Listeners set the volume of a tube amplifier with this knob, so they must be able to grip it and see where it points over 300 degrees of turn. Distances are from the face of the nameplate behind it, which is 31 mm high and should stay visible round it. The 6 mm shaft ends at 18 mm and has a flat 1.5 mm deep from 6 mm outward; round it an M8 bush reaches 5 mm, with a nut 10 mm across flats and 2 mm thick. Fingers turn it against the end stop with up to 0.1 N·m, and it must come off for repair. The shop makes 20 a year.

Twenty a year suits turning from black acetal bar, which needs no paint and takes a thread.

The grip is 20 mm wide and the skirt 23 mm, so the nameplate shows above and below. The length is 22 mm. A recess 16 mm wide and 5 mm deep swallows the nut and the bush. The 6 mm bore ends 17 mm from the back, so the knob bottoms on the shaft's end and stays 1 mm off the nameplate without any gauge.

An M3 set screw, 11.5 mm from the back, bears on the flat and loosens for repair. It engages 6.5 mm of thread. At 0.1 N·m, with the screw's 2 mm point working at a 1 mm arm, it sees about 100 N. That shears the acetal thread with 100 / (π × 3 × 6.5 / 2) = 3.3 MPa.

A sunk 2 mm dot on the same side as the screw is the index.

CAD program (OpenSCAD, mm):

```openscad
/*
Knob. Z runs outward from its back, which lies 1 mm in front of the nameplate's face.

SHAFT_L counts from the back of the 6 mm wooden fascia that carries the 1 mm nameplate.
*/

$fn = 96;

FASCIA_T = 6;
NAME_T = 1;
KNOB_D = 20;
KNOB_L = 22;
KNOB_R = 1.5;
KNOB_GAP = 1;
SKIRT_D = 23;
SKIRT_L = 7;
SKIRT_R = 1;
DOT_D = 2;
DOT_AT = 6.5;
DOT_DEEP = 0.5;
RECESS_D = 16;
RECESS_L = 5;
SET_SCREW_AT = 11.5;
SET_SCREW_D = 3;
SHAFT_D = 6;
SHAFT_L = 25;
BORE_L = SHAFT_L - FASCIA_T - NAME_T - KNOB_GAP;  // the shaft's end sets the knob's gap

eps = 0.01;

// cylinder with its top edge rounded to radius r
module rounded_cylinder(d, h, r) {
    rotate_extrude()
        polygon(concat(
            [[0, 0], [d / 2, 0]],
            [for (a = [0 : 3.75 : 90]) [d / 2 - r + r * cos(a), h - r + r * sin(a)]],
            [[0, h]]
        ));
}

module knob() {
    rounded_cylinder(SKIRT_D, SKIRT_L, SKIRT_R);
    rounded_cylinder(KNOB_D, KNOB_L, KNOB_R);
}

module recess() {
    translate([0, 0, -eps])
        cylinder(d = RECESS_D, h = RECESS_L + eps);
}

module bore() {
    translate([0, 0, -eps])
        cylinder(d = SHAFT_D, h = BORE_L + eps);
}

module dot() {
    translate([DOT_AT, 0, KNOB_L - DOT_DEEP])
        cylinder(d = DOT_D, h = DOT_DEEP + eps);
}

// tapped, under the index dot
module set_screw() {
    translate([0, 0, SET_SCREW_AT])
        rotate([0, 90, 0])
            cylinder(d = SET_SCREW_D, h = KNOB_D);
}

difference() {
    knob();
    recess();
    bore();
    dot();
    set_screw();
}
```
